Please design the fixed journal on which a rover's wheel arm swings. There are eight per rover, 4,000 a year.

Everything is measured outward from the side plate's outer face. The plate is 2 mm aluminium with a 5.3 mm hole, and an M5 screw comes through it from inside. The arm's bronze bush has an 8 mm bore, is 9 mm long and should sit about 1 mm off the plate. Outside it come a washer, 10 mm across, and the screw's nut. The nut must be fully tight while the arm still swings freely, with 0.2 mm of end play.

Wheel and spring together tilt the joint at the plate with up to 0.87 N m. Expect dust and damp grass.

The screw can't be both tight and a bearing, so the sleeve takes the clamping and the arm turns on the sleeve. It is 10.1 mm long: a 0.9 mm foot, the bush's 9 mm and 0.2 mm of play.

The journal is 7.95 mm for the 8 mm bore, and the hole is 5.1 mm for the screw, which leaves a wall of 1.4 mm. The foot widens to 10 mm where it stands on the soft plate. To keep it from tipping over its edge under 0.87 N m, the screw must hold at least 870 / 5 = 174 N, a small part of what an M5 gives. The foot also spaces the bush off the plate.

I turn and drill it from stainless 303 bar, foot last, so the journal and its 0.3 mm lead-in are finished before parting off. Stainless keeps the journal from rusting under the bush.

CAD program (CadQuery, mm):

```python
"""Pivot sleeve. The pivot screw clamps it, foot to the side plate; the arm has its end play between foot and washer."""

import cadquery as cq

LEAD_IN = 0.3
BUSH_BORE = 8
BUSH_L = 9
SLEEVE_D, SLEEVE_BORE, SLEEVE_FOOT_D, SLEEVE_FOOT_T, ARM_PLAY = BUSH_BORE - 0.05, 5.1, 10, 0.9, 0.2  # the journal that it turns on
SLEEVE_L = SLEEVE_FOOT_T + BUSH_L + ARM_PLAY

result = (
    cq.Workplane("XY")
    .circle(SLEEVE_FOOT_D / 2)
    .extrude(SLEEVE_FOOT_T)
    .union(cq.Workplane("XY").circle(SLEEVE_D / 2).extrude(SLEEVE_L))
    .faces(">Z")
    .edges()
    .chamfer(LEAD_IN)
    .cut(cq.Workplane("XY").circle(SLEEVE_BORE / 2).extrude(SLEEVE_L))
)
```
